- This gear drives the input shaft of a bought reducer in a robot's wrist.
- Torque: up to 90 N m, reversing.
- Datum: the input shaft's outer end; heights run outward. The shaft is 44 mm across, with a 24 mm bore 40 deep, a keyway for an 8 × 7 × 28 key, and an M8 thread in the bore's floor.
- Mating gear: module 2, 85 teeth, no shift, 148 mm away, from 2 to 16.
- The reducer's back lies at −2. Twelve screws on a 116 mm circle sit in it and must be reachable when the gear is off.
- A cover's inner face lies at 20.8.
- Oil bath; teeth are hobbed, not ground. 0.2 mm of mesh play is allowed.
- 1,500 a year.

The mating gear and distance give 63 teeth and a tip diameter of 130 mm. That hides the twelve reducer screws, so the wheel must come off easily. It has a sliding shank, a key and one central screw, not a press fit.

The shank is 23.96 mm thick and 38 mm long, which centres the wheel in the 24 mm bore. At 90 N m the key presses on its 4 mm deep seat with about 94 MPa. A 44 mm collar, 2 mm high, stops on the shaft's end and holds the teeth 4 mm off the reducer's back.

The M8 screw passes through the whole wheel. Its head is sunk 9 mm, so nothing stands out toward the cover, nearly 5 mm away.

42CrMo4 is induction-hardened at the teeth only, so that the long shank stays straight. The shank is then ground. Each tooth is thinned by 0.1 mm for the unground flanks.

CAD program (CadQuery, mm):

```python
"""Tilt wheel. z runs outward from the middle of the wrist; the input shaft's outer end, from which the brief counts, lies at z = 166."""

import math
import cadquery as cq


def polar(radius, angle):
    return radius * math.cos(math.radians(angle)), radius * math.sin(math.radians(angle))


def tip(module, count):
    return round(module * (count + 2), 2)


SLIP = 0.04
SHAFT_KEY = (8, 7, 28, 4)  # width, height, length, sunk
CHEEK = 142
BEND_INPUT = 44
BEND_BACK = CHEEK + 22
WHEEL_5_TEETH = (2, 63, BEND_BACK + 4, BEND_BACK + 18)  # module, count, start, end
INPUT_END, INPUT_BORE = BEND_BACK + 2, (24, 40)
WHEEL_5_START = INPUT_END - INPUT_BORE[1] + 2
CHAMFER = 0.5


def cut_teeth(body, teeth, backlash=0.05):
    """Cuts involute tooth gaps, 20 degrees, with a tooth on +x."""
    m, count, start, end = teeth
    pressure = math.radians(20)
    pitch = m * count / 2
    base, root, beyond = pitch * math.cos(pressure), pitch - 1.25 * m, pitch + 1.1 * m
    width = math.pi / 2 + backlash

    def flank(radius, side):
        roll = math.acos(min(base / radius, 1))
        half = width / count - (math.tan(pressure) - pressure) + (math.tan(roll) - roll)
        return polar(radius, side * math.degrees(half))

    radii = [root + (beyond - root) * (k / 5) ** 1.5 for k in range(6)]
    gap = (
        cq.Workplane("XY", origin=(0, 0, start))
        .moveTo(*flank(root, -1))
        .spline([flank(r, -1) for r in radii[1:]], includeCurrent=True)
        .lineTo(beyond + m, 0)
        .lineTo(*flank(beyond, 1))
        .spline([flank(r, 1) for r in radii[-2::-1]], includeCurrent=True)
        .close()
        .extrude(end - start)
        .val()
    )
    gaps = (
        cq.Workplane("XY")
        .polarArray(0, 180 / count, 360, count)
        .eachpoint(lambda place: gap.moved(place))
    )
    return body.cut(gaps)


module, count, teeth_start, teeth_end = WHEEL_5_TEETH

# toothed disc, shoulder and shaft, from the outer end inward
wheel = (
    cq.Workplane("XY", origin=(0, 0, teeth_start))
    .circle(tip(module, count) / 2)
    .extrude(teeth_end - teeth_start)
    .edges("%CIRCLE")
    .chamfer(CHAMFER)
    .faces("<Z")
    .workplane()
    .circle(BEND_INPUT / 2)
    .extrude(teeth_start - INPUT_END)
    .faces("<Z")
    .edges()
    .chamfer(CHAMFER)
    .faces("<Z")
    .workplane()
    .circle((INPUT_BORE[0] - SLIP) / 2)
    .extrude(INPUT_END - WHEEL_5_START)
    .faces("<Z")
    .edges()
    .chamfer(CHAMFER)
)

# M8 cap screw, head sunk
wheel = wheel.faces(">Z").workplane().cboreHole(9, 15, 9)

wheel = cut_teeth(wheel, WHEEL_5_TEETH)

key_width, key_height, key_length, key_sunk = SHAFT_KEY
key = (
    cq.Workplane("YZ", origin=(INPUT_BORE[0] / 2 - key_sunk, 0, INPUT_END - 21))
    .slot2D(key_length, key_width, 90)
    .extrude(key_height)
)

result = wheel.cut(key)
```
